Please design the foot of our robot arm. Zero is the centre of its underside, with y toward the cable.

Below lies a steel plate with four M8 threads on a 148 mm circle, at 45° to the axes, and two 6 mm pins, one round and one diamond-shaped, at (±73.32, 10), 10.5 high.

Above, at height 42, sits the base joint's flange, 111.9 across and 6 thick. Ten M5 screws hold it on a 98 circle, every 30° but none on the y line, and reach 7 into the foot. An M3 screw stands out of its rim toward +y, 3.5 above the joint face, and sets its angle. A spanner works from the side, just above the flange.

The supply socket, M20 × 1.5, enters from +y at height 21; its ring is 34 across. Its leads end in plugs that lie inside the foot, and the earth lead ends there.

Load: 207 N·m, twisting or tilting. IP54. 1,500 a year.

All the main faces are round, so the foot is turned from 6061-T6 bar, then milled and anodised. Anodising insulates, and the earth runs from its M4 screw through the foot into the joint above. So the M4 thread, the floor under the earth lead's lug, the joint face and the M5 threads are masked and stay bare.

The flange is 172 mm across and 20 thick. Its M8 washers, 16 across, clear the 120 mm neck by 6 mm. Tilted by 207 N·m, the two far bolts stand 138 mm from the opposite rim and pull 750 N each.

The neck is bored to 84 mm, which leaves an 18 mm wall for the M5 threads and a room 32 deep for the plugs. The 10 mm floor takes a blind M4 thread for the earth lead, so nothing leaks through. A lip 5 mm high, bored to 112, centres the joint, and a notch in it takes the M3 screw.

A boss 34 mm wide carries the socket out to y = 84. It ends at height 39, under the joint face and out of the spanner's way. The pin holes are 6.02 mm, for fitting by hand.

The model, in FreeCAD:

```python
"""Foot."""

import math

import FreeCAD as App
import Part
from FreeCAD import Vector

LEAD = 0.4  # lead-in chamfer
BREAK = 0.3  # on cut edges that a hand meets
THREAD = {
    4: {"pitch": 0.7},
    5: {"pitch": 0.8},
    8: {"pitch": 1.25, "clear": 8.5},
}
LIP_WALL = 2
COUPLING_ANGLES = [a for a in range(0, 360, 30) if a % 180]
BOLT_ENGAGE = 1.5  # pitches of thread beyond a screw's tip


class LARGE:
    neck = 58
    lip = 5
    plate = 6

    class coupling:
        r = 49
        d = 5
        length = 14
        washer = (9, 1)
        clock = 3

    spigot = neck - LIP_WALL
    grip = plate + coupling.washer[1]


class FOOT:
    r = 86
    flange = 20
    high = 42
    neck = 60
    bolt_r = 74
    dowels = 146.64
    dowel_off = 10
    dowel_hole = 6.02
    room = 42
    floor = 10
    boss = 34
    blend = 10
    boss_high = 39
    boss_face = 84
    socket_at = 21
    socket_thread = 14


class EARTH:  # the earth lead's screw in the foot's floor
    at = (24, 6)
    d = 4
    length = 6
    lug = 0.8


def polar(r, degrees):
    return r * math.cos(math.radians(degrees)), r * math.sin(math.radians(degrees))


def chamfered(points):
    """A closed outline of (r, z) corners; a third number chamfers its corner."""
    out = []
    for k, (r, z, *size) in enumerate(points):
        for other in (points[k - 1], points[(k + 1) % len(points)]) if size else ():
            share = size[0] / math.hypot(other[0] - r, other[1] - z)
            out.append((r + (other[0] - r) * share, z + (other[1] - z) * share))
        if not size:
            out.append((r, z))
    return out


def revolved(points):
    corners = [Vector(r, 0, z) for r, z in chamfered(points)]
    half_section = Part.Face(Part.makePolygon(corners + corners[:1]))
    return half_section.revolve(Vector(0, 0, 0), Vector(0, 0, 1), 360)


def tap_drill(d):
    pitch = THREAD[d]["pitch"]
    return round((d - pitch) * 20) / 20 if d < 4 else round(d - pitch + 0.01, 1)


def tapped(d, depth):
    """A blind thread that runs down from z = 0, with the tap drill's run-out and point."""
    core, end = tap_drill(d) / 2, depth + 1.6 * THREAD[d]["pitch"]
    return revolved([(0, 0), (d / 2, 0), (d / 2, -depth), (core, -depth), (core, -end), (0, -end - 0.6 * core)])


def thread_depth(d, engaged):
    return round(engaged + BOLT_ENGAGE * THREAD[d]["pitch"] + 0.05, 1)


def port_cuts(m):
    """What is machined in a side port, from its face at z = 0: ten threads and the clocking notch."""
    thread = tapped(m.coupling.d, thread_depth(m.coupling.d, m.coupling.length - m.grip))
    cuts = [thread.translated(Vector(*polar(m.coupling.r, a), 0)) for a in COUPLING_ANGLES]
    notch = m.coupling.clock + 0.3
    cuts.append(Part.makeBox(8, notch, m.lip, Vector(m.neck - 4, -notch / 2, 0.5)))
    return cuts


FOOT_BOLTS = [polar(FOOT.bolt_r, a) for a in range(45, 360, 90)]
FOOT_DOWELS = [(side * FOOT.dowels / 2, FOOT.dowel_off) for side in (1, -1)]


def foot_profile(shoulder, *edge):
    top = FOOT.high + LARGE.lip
    return [(0, 0), (FOOT.r, 0, 0.5), (FOOT.r, shoulder, *edge), (FOOT.neck, shoulder), (FOOT.neck, FOOT.high, 1), (LARGE.neck, FOOT.high), (LARGE.neck, top, 0.3), (LARGE.spigot, top, LEAD), (LARGE.spigot, FOOT.high),
            (FOOT.room, FOOT.high, 0.5), (FOOT.room, FOOT.floor), (0, FOOT.floor)]


def foot_neck(z, grow=0):
    """The neck and the connector's boss, seen from above."""
    r, side = FOOT.neck + grow, FOOT.boss / 2
    # centre of the blend between the neck and the boss
    x = side + FOOT.blend
    y = math.sqrt((r + FOOT.blend) ** 2 - x ** 2)
    share = r / (r + FOOT.blend)
    dx, dy = polar(FOOT.blend, 180 + math.degrees(math.atan2(y, x)) / 2)
    right = [Vector(x * share, y * share, z), Vector(x + dx, y + dy, z), Vector(side, y, z), Vector(side, FOOT.boss_face, z)]
    left = [Vector(-p.x, p.y, z) for p in right]
    curves = [
        Part.Arc(right[0], right[1], right[2]),
        Part.LineSegment(right[2], right[3]),
        Part.LineSegment(right[3], left[3]),
        Part.LineSegment(left[3], left[2]),
        Part.Arc(left[2], left[1], left[0]),
        Part.Arc(left[0], Vector(0, -r, z), right[0]),
    ]
    return Part.Face(Part.Wire([c.toShape() for c in curves]))


boss = foot_neck(FOOT.flange - 1, -0.02).extrude(Vector(0, 0, FOOT.boss_high - FOOT.flange + 1))
boss = boss.makeChamfer(BREAK, [e for e in boss.Edges if e.BoundBox.ZMin > FOOT.boss_high - 0.01])
boss = boss.cut(Part.makeCylinder(FOOT.room + 5, FOOT.high))

foot = revolved(foot_profile(FOOT.flange, BREAK))
foot = foot.cut(Part.makeBox(2 * FOOT.r, FOOT.r, FOOT.high, Vector(-FOOT.r, FOOT.boss_face, 0)))
foot = foot.fuse(boss).removeSplitter()

socket, inward = Vector(0, FOOT.boss_face, FOOT.socket_at), Vector(0, -1, 0)
foot = foot.cut(Part.makeCylinder(10, FOOT.socket_thread, socket, inward))  # M20 x 1.5
foot = foot.cut(Part.makeCylinder(9.25, FOOT.boss_face - 30, socket, inward))

port = App.Placement(Vector(0, 0, FOOT.high), App.Rotation(Vector(0, 0, 1), 90))
for cut in port_cuts(LARGE):
    foot = foot.cut(cut.transformed(port.toMatrix()))

for places, d in ((FOOT_BOLTS, THREAD[8]["clear"]), (FOOT_DOWELS, FOOT.dowel_hole)):
    sink = d / 2 + BREAK
    for x, y in places:
        foot = foot.cut(Part.makeCylinder(d / 2, FOOT.flange, Vector(x, y, 0)))
        foot = foot.cut(Part.makeCone(0, sink, sink, Vector(x, y, FOOT.flange - sink)))

earth = tapped(EARTH.d, thread_depth(EARTH.d, EARTH.length - EARTH.lug))
foot = foot.cut(earth.translated(Vector(*EARTH.at, FOOT.floor)))

result = foot.removeSplitter()
Part.show(result)
```
